Behind this clear cover lies a small segment display, 21.2 x 16.6 mm, that a laboratory user reads at arm's length. The cover is bonded from behind into a 2.1 mm thick frame whose opening is about 25.1 x 20.4 mm with slightly bowed sides; at the frame's back a pocket 1 mm deep surrounds the opening, 0.95 mm wide at the sides, 1.25 mm at the top and 0.65 mm at the bottom. The frame's back must lie flat on the housing, the front should be flush for wiping with ethanol, and 3,000 covers are needed a year.

The cover has to be clear, tough and flush, so it is polycarbonate moulded in a polished tool.

It is 2.0 mm thick. Its front is level with the frame and its back stops 0.1 mm short, so the frame and not the window rests on the housing. The outline is 0.05 mm smaller than the opening all round.

A flange 0.6 mm wide and 0.9 mm thick lies in the pocket. It keeps the cover from being pushed out forward and offers a bonding strip hidden by the frame. The gate is on the flange's upper edge, where the pocket leaves about 0.7 mm for its stub, so no gate mark falls in the view.

The model, in CadQuery:

```python
"""Window, upright, with its front toward -Y.

The origin lies on its centre line, 5.6 mm behind the frame's back and about 214 mm below the window's lower edge.
"""

import cadquery as cq

FACE_Y = -7.7
BEZEL_Y = -5.6

window = (
    cq.Workplane("XZ", origin=(0, BEZEL_Y - 0.1, 0))
    .moveTo(11.9, 233.6)
    .threePointArc((0, 234.7), (-11.9, 233.6))
    .threePointArc((-12.5, 224), (-11.4, 214.4))
    .threePointArc((0, 214.5), (11.4, 214.4))
    .threePointArc((12.5, 224), (11.9, 233.6))
    .close()
    .extrude(BEZEL_Y - 0.1 - FACE_Y)
    .edges("|Y")
    .fillet(1.2)
)

# bonding flange
window = window.faces(">Y").wires().toPending().offset2D(0.6).extrude(0.9)

result = window
```
